Wanted: the main body of a load fork for a stacker, 400 a year. Datum: the front face of the carriage beam, the fork's top and its centre line. The fork carries 700 kg, centred 600 mm ahead. A separate tip joins it 820 mm ahead. Two 15 mm steel bars stiffen it from below. Their inner faces are 138 mm apart, and they lie 14 to 55 mm under the top; they run on 60 mm back through the beam, where they rise to the fork's top, and higher between the plates. The beam has 12 mm plates front and rear, each notched from below up to the fork's top, 168 mm wide, to pass the bars and the fork. When lowered, the fork has set its load down on the floor, and lies over a leg whose wheel, 100 mm wide, reaches up to 10 mm below the fork's top, and the carriage may sink 3 mm further. The floor is then 90 mm below the top; keep 25 mm clear. Width at most 200 mm. A sensor lead passes down inside the beam, 41 mm behind its front face, beside a bar, and needs 14 × 12 mm. Either fork may go on either side.

The wheel leaves 7 mm for the fork's top, so it is 6 mm S355 plate, with 1 mm left when the carriage sinks fully. So thin a plate needs depth at its edges: it is laser-cut and bent to a channel, 180 mm wide and 55 mm deep. The flanges lie against the bars' outer faces and end level with their lower edges, where both can be welded.

Alone, the channel would see about 430 MPa at its lower edge under 4.1 kN·m. With the bars it sees about 150.

The top plate runs on as a tongue, 138 mm wide and 60 mm long, between the bars and through the beam. It can be welded to both bars and both plates, so the pull in the top face doesn't end at one weld. A 14 mm wide notch, 12 mm deep, in each edge passes the sensor lead, and makes one part fit both sides.

CAD program (CadQuery, mm):

```python
"""Fork. Its web runs on through the beam as a tongue, which is welded to both bars and both plates; the weld's toe on its top face is ground smooth."""

import cadquery as cq

FORK_WIDTH = 180
FORK_DEPTH = 55
FORK_T = 6
FORK_BEND = 8
HEEL_X = 130
TIP_X = 950
BAR_T = 15
TONGUE_NOTCH = (14, 12)  # passes the tip sensor's plug
BAR_Y = FORK_WIDTH / 2 - FORK_T - BAR_T / 2
BEAM_REAR = 70
BEAM_T = 12
TIP_CABLE_X = BEAM_REAR + BEAM_T + TONGUE_NOTCH[0] / 2


def channel(length, web, flange, t, radius):
    """A bent U along +x: the outside of its web lies at z = 0, its flanges stand toward -z."""
    outside = (
        cq.Workplane("XY", origin=(0, 0, -flange))
        .box(length, web, flange, centered=(False, True, False))
        .edges("|X and >Z")
        .fillet(radius + t)
    )
    inside = (
        cq.Workplane("XY", origin=(0, 0, -flange))
        .box(length, web - 2 * t, flange - t, centered=(False, True, False))
        .edges("|X and >Z")
        .fillet(radius)
    )
    return outside.cut(inside)


half, (long, deep) = BAR_Y - BAR_T / 2, TONGUE_NOTCH

tongue = (
    cq.Workplane("XY", origin=(BEAM_REAR - HEEL_X, 0, -FORK_T))
    .box(HEEL_X - BEAM_REAR, 2 * half, FORK_T, centered=(False, True, False))
)
notches = (
    cq.Workplane("XY")
    .pushPoints([(TIP_CABLE_X - HEEL_X, y) for y in (-half, half)])
    .slot2D(2 * deep, long, 90)
    .extrude(-FORK_T)
)

fork = channel(TIP_X - HEEL_X, FORK_WIDTH, FORK_DEPTH, FORK_T, FORK_BEND).union(tongue.cut(notches))

result = fork
```
